A floor robot's nose rests on a small trailing roller, and this part holds the roller and swivels freely under the chassis. Measured from the floor under the swivel axis, the roller is 16 mm in diameter at its crowned middle and 23 mm wide, and turns on a 3 x 28 mm steel pin 12 mm behind the axis and 8 mm up. The chassis has a round well 49 mm across with its roof at z 29. Through the roof runs a hole that narrows from 7.2 to 7.0 mm at z 40, where a 9 mm washer and a 2.9 mm screw close the joint. At worst the nose carries the whole robot, 47 N. Hair and grit are everywhere. One goes into each of 100,000 robots a year.

The fork has to turn in a plastic hole without grease, so I use nylon, and moulding makes fork and swivel one piece. The stem tapers from 7 to 6.8 mm with the hole. It ends at z 40.2, so the washer leaves 0.2 mm of end play, and a 10 mm shoulder bears on the roof. With 47 N at 12 mm, the stem's root, 7 mm outside and 3.4 inside, sees 564 / 32 = 18 MPa, which nylon holds.

A disc 47 mm across nearly fills the well, and its rim rises inside it to leave only about 1 mm for hair. The roller sits in a pocket that follows its crown. Two cheeks 2.2 mm thick hang down beside it, with 2.94 mm holes that grip the pin. Two side slides form those holes.

The model, in FreeCAD:

```python
"""Caster fork."""

import math
import FreeCAD as App
import Part
from FreeCAD import Vector

DRAFT = 0.6  # degrees, on the cheeks and the roller's pocket, along the pull; the pin's holes have none
SIDES = (1, -1)


def rect(x0, x1, y0, y1):
    return [(x0, y0), (x1, y0), (x1, y1), (x0, y1)]


def mirrored(half):
    """An outline that is symmetric about x = 0, from its points on the +x side."""
    return [*half, *[(-x, y) for x, y in half[::-1] if x]]


def inset(points, d):
    """A convex, counterclockwise outline with each side moved in by d."""
    moved = []
    for i, (x, y) in enumerate(points):
        before = points[i - 1]
        after = points[(i + 1) % len(points)]
        n1 = Vector(before[1] - y, x - before[0], 0).normalize()
        n2 = Vector(y - after[1], after[0] - x, 0).normalize()
        shift = (n1 + n2) * (d / (1 + n1.dot(n2)))
        moved.append((x + shift.x, y + shift.y))
    return moved


def prism(points, z0, z1, draft=DRAFT):
    """The outline at height z0, extruded to z1; its sides lean in by the draft."""
    tip = inset(points, abs(z1 - z0) * math.tan(math.radians(draft)))
    wires = []
    for outline, z in ((points, z0), (tip, z1)):
        corners = [Vector(x, y, z) for x, y in outline]
        wires.append(Part.makePolygon(corners + corners[:1]))
    if z1 < z0:
        wires.reverse()
    return Part.makeLoft(wires, True, True)


def turned(profile):
    """A section of points (r, z), revolved about the Z axis."""
    points = [Vector(r, 0, z) for r, z in profile]
    face = Part.Face(Part.makePolygon(points + points[:1]))
    return face.revolve(Vector(0, 0, 0), Vector(0, 0, 1), 360)


CASTER_D = 47
CASTER_TRAIL = 12
CASTER_ROLLER = (16, 23)


def caster_axle_hole(side):
    return Part.makeCylinder(2.94 / 2, 49, Vector(side * 11, CASTER_TRAIL, CASTER_ROLLER[0] / 2), Vector(side, 0, 0))


half = CASTER_ROLLER[1] / 2 + 0.3
r = CASTER_D / 2
body = turned([(2, 10), (r - 2.5, 10), (r - 0.2, 12.5), (r, 27), (r - 1.4, 27), (r - 1.7, 13.2), (r - 3, 12), (5.2, 12), (5, 29), (3.5, 29), (3.4, 40.2), (1.1, 40.2), (1.2, 30), (1.7, 30)])
cheek = prism(rect(half, half + 2.2, CASTER_TRAIL - 5, CASTER_TRAIL + 3.8), 10.5, 4.5)
body = body.multiFuse([cheek, cheek.mirror(Vector(0, 0, 0), Vector(1, 0, 0))]).removeSplitter()
body = body.cut(prism(mirrored([(5, 3.6), (half, 4.9), (half, 18.3), (4, 20.3)]), 9, 18.5))
for s in SIDES:
    body = body.cut(caster_axle_hole(s))

result = body.removeSplitter()
Part.show(result)
```
